300,000 a year of a compound gear for a steering servo's second reduction. It turns greased on a fixed 1.2 mm pin. Heights are from the servo's base.

The pin stands in a tower 5.6 mm across up to z = 20.55 and 3.8 mm across up to 22.5; the gear rests on its top. Both mating gears share an axis 7.65 mm away. The driver has 10 teeth, module 0.3, 25°, shift 0.15, 3.7 mm over the tips, z = 18.8 to 20.55, ratio 4.2:1; beneath it lies a wheel whose top is at 18.8. The driven wheel has 30 teeth, module 0.4, 25°, 12.25 mm over the tips, z = 23.8 to 26.1, ratio 3.33:1. Between the two sits a 5.75 mm pinion, z = 20.6 to 23.8. The ceiling boss is at 26.0. Torque at stall is 35 mN·m, speed up to 1,120 rpm.

The tower stands where a gear's hub would normally be, so I make the hub a cap: hollow, 6 mm inside and 7.7 outside, running on the tower's top by a 0.9 mm roof. The neighbouring 5.75 mm pinion still clears it by 0.9 mm.

The 42-tooth wheel sits at the cap's foot, 1.1 mm thick and 0.35 above the wheel below. The 9-tooth pinion stands on the roof. It carries 35 / 1.77 = 20 N, which gives nearly 50 MPa at the roots. Acetal bears that and runs well on steel, so the gear is moulded in it.

The mould parts on the wheel's underside, so both toothings and the bore lie in one half and stay concentric. Three gates feed that underside. Each lies in a recess 0.2 mm deep, so its stub cannot touch what is below. The pinion's upper tips are chamfered to lead the next wheel into mesh.

The part in CadQuery (millimetres):

```python
"""Second gear."""

import math
import cadquery as cq

DECK_Z = 17.8
LEAD_IN = 0.3
ROOT_R = 0.3
PLAY = 0.05


class Stage:
    def __init__(self, module, centres, pinion, wheel, shift, pinion_d, wheel_d):
        self.module, self.centres = module, centres
        self.pinion, self.wheel = pinion, wheel  # counts of teeth
        self.shift = shift  # the pinion's shift
        self.pinion_d, self.wheel_d = pinion_d, wheel_d  # diameters over the tips


STAGES = [Stage(0.3, 7.25, 9, 41, 0.45, 3.5, 12.15),
          Stage(0.3, 7.65, 10, 42, 0.15, 3.7, 12.75),
          Stage(0.4, 7.65, 9, 30, 0.2, 4.55, 12.25),
          Stage(0.5, 8.4, 9, 24, 0.3, 5.75, 13)]
PRESSURE_ANGLE, BACKLASH, ROOT_CLEARANCE = 25, 0.05, 0.25  # the last in modules
FACES = (0.8, 1.1, 2.1, 2.85)  # width in mesh, stage by stage
WHEEL_GAP = 0.35
DECK_GAP = 0.2
GEAR_PLAY = 0.04
TIP_ROOM = 0.2
GEAR_RIM = 0.9
HUB_D = 7.7
GATE_RING_2 = 4.2
GATE_SINK = (1.2, 0.2)
PIN_D = 1.2
TOWER_FOOT_D = 5.6


class Teeth:
    def __init__(self, count, module, shift, thinning, tip, root, z0, z1, phase):
        self.count, self.module, self.shift, self.thinning = count, module, shift, thinning
        self.tip, self.root = tip, root
        self.z0, self.z1, self.phase = z0, z1, phase


def involute(angle):
    return math.tan(angle) - angle


def pair(stage, pinion_z, wheel_z, wheel_phase=0.5):
    """The two toothings of a stage, each between two heights; the wheel's shift makes up the centre distance."""
    pressure, count, clearance = math.radians(PRESSURE_ANGLE), stage.pinion + stage.wheel, ROOT_CLEARANCE * stage.module
    working = math.acos(stage.module * count / 2 * math.cos(pressure) / stage.centres)
    shifts = (involute(working) - involute(pressure)) * count / 2 / math.tan(pressure)
    pinion_r, wheel_r = stage.pinion_d / 2, stage.wheel_d / 2
    return (Teeth(stage.pinion, stage.module, stage.shift, 0, pinion_r, stage.centres - wheel_r - clearance, *pinion_z, 0),
            Teeth(stage.wheel, stage.module, shifts - stage.shift, BACKLASH, wheel_r, stage.centres - pinion_r - clearance, *wheel_z, wheel_phase))


FIRST_Z = DECK_Z + DECK_GAP
SECOND_Z = FIRST_Z + FACES[0] + WHEEL_GAP
FOURTH_Z = SECOND_Z + FACES[1] + WHEEL_GAP
THIRD_Z = FOURTH_Z + FACES[3] + WHEEL_GAP
PINION_1, WHEEL_2 = pair(STAGES[1], (FIRST_Z + FACES[0], FOURTH_Z - PLAY), (SECOND_Z, SECOND_Z + FACES[1]))
PINION_2, WHEEL_3 = pair(STAGES[2], (THIRD_Z - WHEEL_GAP, THIRD_Z + FACES[2]), (THIRD_Z, THIRD_Z + FACES[2] + TIP_ROOM))
TOWER_TOP = PINION_2.z0 - GEAR_RIM - PLAY


def level(z):
    return cq.Workplane("XY", origin=(0, 0, z))


def polar(radius, angle):
    return radius * math.cos(math.radians(angle)), radius * math.sin(math.radians(angle))


def gear_outline(teeth):
    """Involute teeth with round roots, the first tooth phase pitches past +x."""
    pressure = math.radians(PRESSURE_ANGLE)
    base, tip, root = teeth.module * teeth.count / 2 * math.cos(pressure), teeth.tip, teeth.root
    foot, pitch = max(base, root + teeth.module / 3), 360 / teeth.count
    thickness = math.pi / 2 + 2 * teeth.shift * math.tan(pressure) - teeth.thinning / teeth.module

    def half_angle(radius):
        return math.degrees(thickness / teeth.count + involute(pressure) - involute(math.acos(min(base / radius, 1))))

    radii = [foot + (tip - foot) * share for share in (0, 0.15, 0.4, 0.7, 1)]
    outline = level(teeth.z0)
    for angle in ((k + teeth.phase) * pitch for k in range(teeth.count)):
        rising, falling = ([polar(r, angle + side * half_angle(r)) for r in radii] for side in (-1, 1))
        outline = (
            outline.spline(rising)
            .lineTo(*falling[-1])
            .spline(falling[::-1])
            .threePointArc(polar(root, angle + pitch / 2), polar(foot, angle + pitch - half_angle(foot)))
        )
    return outline.close()


def toothing(teeth, entry=None):
    """A toothed ring; entry is the chamfer (in from the tips, down from the top) that leads the mating wheel into it."""
    ring = gear_outline(teeth).extrude(teeth.z1 - teeth.z0)
    if entry:
        inward, down = entry
        ring = ring.cut(turned([(teeth.tip - inward, teeth.z1), (teeth.tip + inward, teeth.z1 - 2 * down), (teeth.tip + inward, teeth.z1)]))
    return ring


def turned(corners):
    """A round body about the z axis, from its corners (radius, z) or (radius, z, rounding)."""
    points = [corner[:2] for corner in corners]
    section = cq.Sketch().polygon(points + points[:1])
    for corner in corners:
        if len(corner) > 2:
            nearest = cq.selectors.NearestToPointSelector((corner[0], corner[1], 0))
            section = section.reset().vertices(nearest).fillet(corner[2])
    return cq.Workplane("XZ").placeSketch(section.reset()).revolve(360, (0, 0, 0), (0, 1, 0))


def socket(diameter, mouth, floor, lead_in=LEAD_IN):
    """A round hole from z = mouth to z = floor, with a lead-in."""
    step = math.copysign(lead_in, floor - mouth)
    return turned([(0, mouth), (diameter / 2 + lead_in, mouth), (diameter / 2, mouth + step), (diameter / 2, floor), (0, floor)])


def pin_bore(bottom, top):
    """A gear's bore, with a lead-in at the end that goes onto the pin."""
    return socket(PIN_D + GEAR_PLAY, bottom, top)


def gate_sinks(radius, z):
    """Three recesses in a wheel's underside, which keep the stubs of its gates clear of what lies below."""
    return level(z).polarArray(radius, 0, 360, 3).circle(GATE_SINK[0] / 2).extrude(GATE_SINK[1])


hub_r, hollow_r, seat_z = HUB_D / 2, TOWER_FOOT_D / 2 + TIP_ROOM, TOWER_TOP + PLAY
# The hollow hub covers the tower and runs on its top
hub = turned([(0, WHEEL_2.z1), (hub_r + ROOT_R, WHEEL_2.z1), (hub_r, WHEEL_2.z1 + ROOT_R / 2, ROOT_R / 2), (hub_r - PLAY, PINION_2.z0, ROOT_R), (0, PINION_2.z0)])
hollow = turned([(0, WHEEL_2.z0), (hollow_r + LEAD_IN, WHEEL_2.z0), (hollow_r, WHEEL_2.z0 + LEAD_IN), (hollow_r - PLAY, seat_z, ROOT_R), (0, seat_z)])

result = (
    toothing(WHEEL_2)
    .union(hub)
    .union(toothing(PINION_2, (LEAD_IN, LEAD_IN / 2)))
    .cut(hollow)
    .cut(pin_bore(seat_z, PINION_2.z1))
    .cut(gate_sinks(GATE_RING_2, WHEEL_2.z0))
)
```
